The robot's cable bundle, 35 mm thick, leaves the waist upwards and must be gripped there, so that its twist of ±165° stays below the grip. Design the post that carries the clamp.

Datum: waist axis, and the turret's deck at z = 0. Two M6 threads in the deck are free for you at x = 94 and 122, y = 0. The bought clamp needs an upright face at x = 56.7 that looks toward the axis, with two M6 screws at y = ±30, z = 141, and nuts behind. A collar of radius 50 surrounds the cables at deck level, and screw heads stand from radius 148 outwards. Keep within y ±50. Reckon with a fitter's pull of 200 N at the clamp. Chips and mist reach the post. 60 a year.

An angle folded from one plate gives both faces without a weld: S235, 6.35 mm thick, laser cut, folded up once on a radius of 8 and painted.

The pull sets the thickness. 200 N at 141 mm is 28 N m, and a strip 84 wide and 6.35 thick has a section modulus of 564 mm³, so the bend sees about 50 MPa.

The width of 84 leaves 12 mm beyond each clamp screw. The foot runs out to x = 134, far enough for both deck screws. Its outer corners are rounded by 8, and it stays about 9 mm inside the ring of screw heads. The upright face stands 6.7 mm outside the collar. It ends 16 mm above the clamp's screws, 157 mm over the deck. All holes are 7 mm for M6, so the clamp can be lined up with the bundle.

The model, in FreeCAD:

```python
"""Cable mast."""

import math
import FreeCAD as App
import Part
from FreeCAD import Vector

MAST_BOLTS, MAST_T, MAST_H, MAST_BEND = ((94, 0), (122, 0)), 6.35, 143, 8
MAST_EDGE, MAST_HOLES = 71, MAST_H - 16
LENGTH, WIDTH, CORNER, HOLE = 134, 84, 8, 7

outer = MAST_BEND + MAST_T
hinge = Vector(MAST_EDGE, -WIDTH / 2, outer)
back = MAST_EDGE - outer
top = outer + MAST_H


def at(x, z):
    """A point of the side profile."""
    return Vector(x, -WIDTH / 2, z)


def bend(start, end, radius):
    """A quarter turn about the hinge."""
    middle = hinge - Vector(1, 0, 1) * (radius * math.sqrt(0.5))
    return Part.Arc(start, middle, end).toShape()


def line(start, end):
    return Part.LineSegment(start, end).toShape()


# Plate, bend and flange in one side profile
profile = Part.Wire([
    line(at(LENGTH, 0), at(MAST_EDGE, 0)),
    bend(at(MAST_EDGE, 0), at(back, outer), outer),
    line(at(back, outer), at(back, top)),
    line(at(back, top), at(back + MAST_T, top)),
    line(at(back + MAST_T, top), at(back + MAST_T, outer)),
    bend(at(back + MAST_T, outer), at(MAST_EDGE, MAST_T), MAST_BEND),
    line(at(MAST_EDGE, MAST_T), at(LENGTH, MAST_T)),
    line(at(LENGTH, MAST_T), at(LENGTH, 0)),
])
piece = Part.Face(profile).extrude(Vector(0, WIDTH, 0))

# Round the two free corners of the plate
corners = [e for e in piece.Edges
           if e.CenterOfMass.x > LENGTH - 0.1 and abs(e.CenterOfMass.y) > WIDTH / 2 - 0.1]
piece = piece.makeFillet(CORNER, corners)

# Screw holes in the plate and in the flange
holes = [Part.makeCylinder(HOLE / 2, MAST_T + 2, Vector(x, y, -1)) for x, y in MAST_BOLTS]
holes += [Part.makeCylinder(HOLE / 2, MAST_T + 2, Vector(back - 1, WIDTH / 2 - u, outer + MAST_HOLES), Vector(1, 0, 0))
          for u in (12, 72)]

result = piece.cut(holes)
Part.show(result)
```
